With one hand, an owner lifts the full debris basket of a pool robot, 35 N, by this cover, and later takes the cover off to empty it. The basket's mouth is 243.2 × 93.2 mm inside, with 11.6 mm inner corners, and 248 × 98 outside, which a flange round the rim widens to 254.4 × 104.4; in the middle of each end a lifting lip, 40 wide, rises 10.4 mm over the rim, and the two stand 249.6 mm apart; measured from its rim, each short end wall has a window in its middle, 16.6 wide and 10 high, whose upper edge lies 18.9 mm down, and the robot's lid closes 22 mm above. A foam float under the lid, 220 mm long, leaves only 4 mm over the rim on the front side (-Y in the model), up to 15 mm from the basket's long middle line. The cover must stay down while the robot works at any angle, and let trapped air escape as it sinks. It lives in chlorinated water, and 50,000 are needed a year.

A T-shaped grip, 110 × 24 mm, gives a hand about 17 mm of finger room. It ends 0.3 mm under the lid, so the closed lid itself keeps the cover down.

Two latches, 22 wide and 2.4 thick, hang into the basket, and their 1 mm barbs catch under the windows' upper edges. Fingers press them in from outside. PP bends like this for years without cracking, and one moulding holds plate, latches and grip.

The weak point is bowing. Beyond the grip, 66 mm of 2.2 mm plate with its 6 mm lip would carry 17.5 N at each end and tilt by 17.5 × 66² / (2 × 1300 × 490) = 0.060. That swings a barb 19 mm down inward by 1.1 mm, its whole hold. So the grip's web runs on to each latch as a rib, which still stands 7.8 mm over the plate at its end.

Two vents of 6 mm let the air out.

The model, in FreeCAD:

```python
"""Basket cover. Plugs the basket's mouth and latches in its ends, so that one hand lifts both by the T-shaped grip; the lid holds them down by it.
To empty the basket, two fingers press the barbs in through its windows."""

import math
import FreeCAD as App
import Part
from FreeCAD import Vector

WALL = 3
DRAFT = 0.7  # degrees
SLOPE = math.tan(math.radians(DRAFT))
FAR = 400  # length of cuts that run right through
UP = Vector(0, 0, 1)
DOWN = Vector(0, 0, -1)
BASKET = (248, 98)
BASKET_TOP = 206
BASKET_WALL = 2.4
BASKET_R = 14
LATCH_W, LATCH_L, LATCH_CATCH, LATCH_BARB, LATCH_WINDOW = 22, 31, 19, 1, (16, 10)
BASKET_GRIP, COVER_WALL, SPINE_END = (110, 24), 2.2, 10
VENT_D, COVER_VENT = 6, (100, 9)
PLATEAU_Z = 231


def outline(points):
    """A polygon through points in space."""
    return Part.Face(Part.makePolygon([*points, points[0]]))


def both(half):
    """The points of an outline's right half, followed by their mirror images."""
    return [*half, *[(-x, y) for x, y in reversed(half) if x]]


def both_ends(shape):
    """A shape at the right end, and the same turned round to the left end."""
    return [shape, shape.rotated(Vector(0, 0, 0), UP, 180)]


def rectangle(at, size, radius=0):
    """A level rectangular wire, centred at a point."""
    dx, dy = size[0] / 2 - radius, size[1] / 2 - radius
    corners = [at + Vector(sx * dx, sy * dy, 0) for sx, sy in ((1, 1), (-1, 1), (-1, -1), (1, -1))]
    if not radius:
        return Part.makePolygon([*corners, corners[0]])
    arcs = [Part.makeCircle(radius, corner, UP, 90 * i, 90 * i + 90) for i, corner in enumerate(corners)]
    edges = []
    for i, arc in enumerate(arcs):
        following = arcs[(i + 1) % 4]
        edges += [arc, Part.makeLine(arc.Vertexes[-1].Point, following.Vertexes[0].Point)]
    return Part.Wire(edges)


def block(at, way, size, length, radius=0, draft=DRAFT):
    """A rectangular shape, centred at its foot, that narrows along way."""
    at = Vector(*at)
    foot = rectangle(at, size, radius)
    if not draft:
        return Part.Face(foot).extrude(way * length)
    inset = length * math.tan(math.radians(draft))
    end = rectangle(at + way * length, [v - 2 * inset for v in size], radius - inset if radius else 0)
    return Part.makeLoft([foot, end], True, True)


wall, top, x = COVER_WALL, PLATEAU_Z - WALL - BASKET_TOP - 0.3, BASKET[0] / 2 - BASKET_WALL - 0.15
length, half = BASKET_GRIP[0], BASKET_GRIP[1] / 2
grip = [(1.3, wall - 1), (1.3, top - wall - 0.5), (half, top - wall), (half - 0.1, top)]
spine = [(length / 2 - 1, wall - 1), (x, wall - 1), (x - 0.2, SPINE_END), (length / 2 - 1, top - wall)]
face = x - SLOPE * LATCH_CATCH
barb = [(face - 1, -LATCH_CATCH), (face + LATCH_BARB, -LATCH_CATCH), (face + LATCH_BARB - 0.1, -LATCH_CATCH - 4), (face - 1, -LATCH_CATCH - 9.5)]

skirt = block((0, 0, 0), DOWN, (2 * x, BASKET[1] - BASKET[0] + 2 * x), 6, radius=BASKET_R - BASKET_WALL)
skirt = skirt.cut(block((0, 0, -6), UP, [v - 2 * BASKET_WALL - 4 for v in BASKET], 6, radius=BASKET_R - BASKET_WALL - 2))
skirt = skirt.cut(both_ends(block((x, 0, 0), DOWN, (10, LATCH_W + 4), 7, draft=-DRAFT)))

plate = block((0, 0, 0), UP, BASKET, wall, radius=BASKET_R, draft=0)
latch = block((x - BASKET_WALL / 2, 0, 0), DOWN, (BASKET_WALL, LATCH_W), LATCH_L)
catch = outline([Vector(px, -LATCH_WINDOW[0] / 2, pz) for px, pz in barb]).extrude(Vector(0, LATCH_WINDOW[0], 0))
handle = outline([Vector(-length / 2, py, pz) for py, pz in both(grip)]).extrude(Vector(length, 0, 0))

# The grip's web runs on to each latch, so that a full basket doesn't bow the cover and swing the barbs free
web = outline([Vector(px, -WALL, pz) for px, pz in spine]).extrude(Vector(0, 2 * WALL, 0))
web = web.common(block((0, 0, wall - 1), UP, (FAR, wall), top, draft=0.5))

cover = plate.fuse([skirt, *both_ends(latch), *both_ends(catch), handle, *both_ends(web)]).removeSplitter()

# A vent lets the air out of the basket
vent = Part.makeCylinder(VENT_D / 2, wall, Vector(*COVER_VENT, 0))
result = cover.cut(both_ends(vent))
Part.show(result)
```
